- Closes a folding quadcopter arm from below and holds it at both ends of its 119° swing.
- Datum: fold axis at the arm's underside; x along the arm, z up. The ground is 4.1 below.
- Upper shell: beam 9.3 wide about y 5, seam at z 1, rising to z 2.65 at the hinge. Screw bosses for 1.4 × 4 screws: (22.5, 5) with its face at z 2.2; three with faces at z 1.7, 8.5 from the rotor axis at 0° and ±137°, above 4 mm notches in the shell's rim.
- Rotor axis (52.5, 5): bush 3 × 2, top at z 1.2.
- Motor: 7 mm, underside z 1.1, x 27.8 to 44.3; press it up lightly. It needs cooling air.
- Hinge: 4.9 mm pin. Round it runs a track at radius 6.6, z 1.56. At each end position a dimple lies at (-5.9, -2.9), bottom z 1.23, 1 mm across; flanks 52° open, 36° folded.
- Holding torque: 35 N·mm at least with the arm open.
- Build rate: 200,000 yearly.

The holding spring can be moulded on, which saves a part. A tongue beside the hinge eye carries a bump 0.55 mm high that clicks into the dimples. In a dimple it stays bent by 0.18 mm, so the arm has no slack. On the track it bends 0.51 mm. With 1.2 mm thickness and 6.1 mm from root to bump, that strains it by about 2.5%, which needs a folding test in ABS. The root thickens to 2.1 mm, so the tongue bends along its length.

The rest is a plate 1 mm thick under the beam. Three lugs fill the notches in the shell's rim and locate the cover, and four counterbored screws hold it.

A dome under the rotor axis gives the lower bush its depth and stays 2.3 mm off the ground. One pad, 0.04 mm proud, presses the motor up. Six vents let air through.

The model, in CadQuery:

```python
"""Rear cover B. It is drawn as its mirror image, with y reversed from the brief's; the last step mirrors it into place."""

import math
import cadquery as cq

ARM_WALL = 1
KNUCKLE_T = 1.05
DRAFT = 0.7  # degrees
GAP = 0.1
CLEAR_D = 1.6
SINK_D = 2.9
CUP_D = 4.9
GRIP = 1.2  # what a screw passes through before its thread bites
PIN_D, PIN_PLAY, EYE_R = 4.9, 0.1, 3.6  # a snug knuckle: play would let the arm droop and slacken its detent
ARM_L = 52.5
ARM_Y = -5
ARM_W = 9.3
OUTER, INNER = ARM_Y - ARM_W / 2, ARM_Y + ARM_W / 2
NECK_LOW = 1.6
NECK = [(-3, -6.2), (0, -6.2), (9.5, OUTER)]  # the flank that stops the open arm
FLARE = [(8, INNER), (1.7, 3)]  # the flank that stops the folded arm
STEP_ANGLE, STEP_AT, STEP_RUN = -39, 12.2, 1.8
POD_R = 7.4
LUG_R, LUG_D, LUG_ANGLES = 8.5, 3.9, (0, 137, -137)
LUG_SEAT = 0.5
LUG_H = LUG_SEAT + GRIP
LUG_ROOT_R = 5.5
ARM_SCREW_X, ARM_SCREW_SEAT = 22.5, ARM_WALL
PIN_MARKS, PIN_MARK = ((8.6, -4.6, NECK_LOW), (46.5, ARM_Y, 0)), (1.3, 0.15)  # ejector dimples under an arm
DOME = [(0, -1.8), (1.9, -1.8), (2.3, -1), (3.1, -0.9), (3.7, 0), (0, 0)]  # r, z of the foot under a pod
VENT_X, VENT_PITCH, VENT_Y, VENT = 31, 5.1, 1.9, (2.1, 1.2)
TONGUE_X, TONGUE_Y, TONGUE_TAPER, TONGUE_T, TONGUE_ROOT_T = (-7.2, -4.4), (-3.2, 4.1), 0.5, 1.2, 2.1  # detent tongue
BUMP = (-5.9, 2.9)
BUMP_D = (1.85, 1)
BUMP_H = 0.55
MOTOR_D = 7
MOTOR_Z = 4.6
MOTOR_PADS, PAD_W, MOTOR_PINCH = (29, 38.6, 43), 1.2, 0.04  # stations along the motor; this cover's one pad is at the middle one, and is narrow so that air passes beside it
BUSH_D = 3
BUSH_Z = (-0.8, 7.5)
BUSH_SEAT_D = BUSH_D - 0.04


def polar(r, degrees, about=(0, 0)):
    return about[0] + r * math.cos(math.radians(degrees)), about[1] + r * math.sin(math.radians(degrees))


def lean(height, degrees=DRAFT):
    return height * math.tan(math.radians(degrees))


def outline(points):
    """A polygon; a third number rounds that corner."""
    corners = [p[:2] for p in points]
    sketch = cq.Sketch().polygon([*corners, corners[0]])
    for p in points:
        if len(p) > 2:
            sketch = sketch.vertices(cq.selectors.NearestToPointSelector((*p[:2], 0))).fillet(p[2]).reset()
    return sketch


def upright(points, root, tip):
    """A plan outline drawn from the height root to the height tip."""
    return cq.Workplane("XY", origin=(0, 0, root)).placeSketch(outline(points)).extrude(tip - root)


def rib(x0, x1, y0, y1, root, tip):
    return cq.Workplane("XY", origin=(x0, y0, root)).box(x1 - x0, y1 - y0, tip - root, centered=False)


def post(at, root, tip, d, tip_d=None):
    """A round boss or core pin from root to tip; with draft unless the tip's diameter is given."""
    height, way = abs(tip - root), (0, 0, 1 if tip > root else -1)
    base = (at[0], at[1], root)
    tip_d = d - 2 * lean(height) if tip_d is None else tip_d
    if tip_d == d:
        return cq.Workplane(obj=cq.Solid.makeCylinder(d / 2, height, base, way))
    return cq.Workplane(obj=cq.Solid.makeCone(d / 2, tip_d / 2, height, base, way))


POD = (ARM_L, ARM_Y)
LUGS = [polar(LUG_R, a, POD) for a in LUG_ANGLES]
ARM_SCREWS = [(ARM_SCREW_X, ARM_Y, ARM_SCREW_SEAT), *((*at, LUG_SEAT) for at in LUGS)]  # x, y, height of the head's seat


def stepped(beam, neck, to, shift=0):
    """All between the height `to` and a face that lies at `beam` along the arm and at `neck` on the knuckle."""
    side = [(-30, neck), (STEP_AT + shift, neck), (STEP_AT + shift + STEP_RUN, beam), (90, beam), (90, to), (-30, to)]
    return cq.Workplane("XZ").polyline(side).close().extrude(70, both=True).rotate((0, 0, 0), (0, 0, 1), STEP_ANGLE)


def from_seam(to):
    """All between the height `to` and the seam of an arm's shell and cover."""
    return stepped(ARM_WALL, NECK_LOW + KNUCKLE_T, to, ARM_WALL / 2)


def make_rear_cover_a():
    (outer, inner), (root, tip), (end, side) = TONGUE_X, TONGUE_Y, NECK[0]
    tongue = [(outer - TONGUE_TAPER, side, 3), (end - GAP, side), (end - GAP, root), (inner, root, 0.6), (inner, tip, 1), (outer, tip, 1)]
    gusset = [(inner, side), (0, side), (0, 0), (end - 2 * GAP, 0), (end - 2 * GAP, root, 0.55), (inner, root)]  # rounds the slot between tongue and eye
    arm_plan = [*NECK, (ARM_L, OUTER), (ARM_L, INNER), *FLARE, (end, -1)]
    cover = (
        upright(arm_plan, 0, 3)
        .union(post(POD, 0, 3, 2 * POD_R, 2 * POD_R))
        .union(post((0, 0), 0, 3, 2 * EYE_R, 2 * EYE_R))
        .union(upright(gusset, 0, 3))
        .cut(stepped(0, NECK_LOW, -5))
        .cut(from_seam(5))
    )

    # Screw lugs, which enter notches in the shell's rim and locate the cover
    for at, angle in zip(LUGS, LUG_ANGLES):
        arm = rib(LUG_ROOT_R, LUG_R, -LUG_D / 2, LUG_D / 2, 0, LUG_H).rotate((0, 0, 0), (0, 0, 1), angle).translate((*POD, 0))
        cover = cover.union(post(at, 0, LUG_H, LUG_D, LUG_D).union(arm))
    cover = cover.union(post(ARM_SCREWS[0], 0, ARM_SCREW_SEAT + GRIP, CUP_D - 0.2))

    # Dome with the lower bush's seat; a pad presses the motor up into the shell
    dome = cq.Workplane("XZ", origin=(*POD, 0)).polyline(DOME).close().revolve(360, (0, 0), (0, 1))
    pad = rib(MOTOR_PADS[1] - 2, MOTOR_PADS[1] + 2, ARM_Y - PAD_W / 2, ARM_Y + PAD_W / 2, ARM_WALL - 0.1, MOTOR_Z - MOTOR_D / 2 + MOTOR_PINCH)
    cover = (
        cover.union(dome)
        .union(pad)
        .cut(post(POD, BUSH_Z[0], 2, BUSH_SEAT_D, BUSH_SEAT_D))
        .cut(post(POD, ARM_WALL, ARM_WALL - 0.3, BUSH_D + 0.7, BUSH_SEAT_D))
        .cut(post((0, 0), 0, 3, PIN_D + PIN_PLAY, PIN_D + PIN_PLAY))
    )

    # Room for each screw's head up to its seat, and the clearance hole beyond
    for at in ARM_SCREWS:
        seat = at[2]
        cover = cover.cut(post(at, 0, seat, SINK_D + 2 * lean(seat))).cut(post(at, seat, seat + GRIP, CLEAR_D, CLEAR_D))

    vents = (
        cq.Workplane("XY", origin=(VENT_X + VENT_PITCH, ARM_Y, -1))
        .rarray(VENT_PITCH, 2 * VENT_Y, 3, 2)
        .slot2D(*VENT)
        .extrude(ARM_WALL + 1.05)
    )
    cover = cover.cut(vents)
    for at in PIN_MARKS:
        cover = cover.cut(post(at, at[2], at[2] + PIN_MARK[1], PIN_MARK[0]))

    # Detent tongue and bump; it thickens into a stout root, so that it bends along its length
    top, stout = NECK_LOW + TONGUE_T, NECK_LOW + TONGUE_ROOT_T
    link = (
        upright(gusset, NECK_LOW, stout)
        .intersect(rib(inner, 0, side + KNUCKLE_T + GAP, -2.3, 0, 5))
        .cut(post((0, 0), 0, 5, 2 * (EYE_R + GAP), 2 * (EYE_R + GAP)))
    )
    profile = (
        cq.Workplane("YZ", origin=(outer - TONGUE_TAPER, 0, 0))
        .polyline([(side, NECK_LOW), (side, stout), (root - 0.8, stout), (root + 0.3, top), (tip, top), (tip, NECK_LOW)])
        .close()
        .extrude(TONGUE_TAPER - outer)
    )
    return (
        cover.union(upright(tongue, NECK_LOW, stout).union(link).intersect(profile))
        .union(post(BUMP, NECK_LOW, NECK_LOW - BUMP_H, *BUMP_D))
    )


part = make_rear_cover_a()

result = part.mirror("XZ")
```
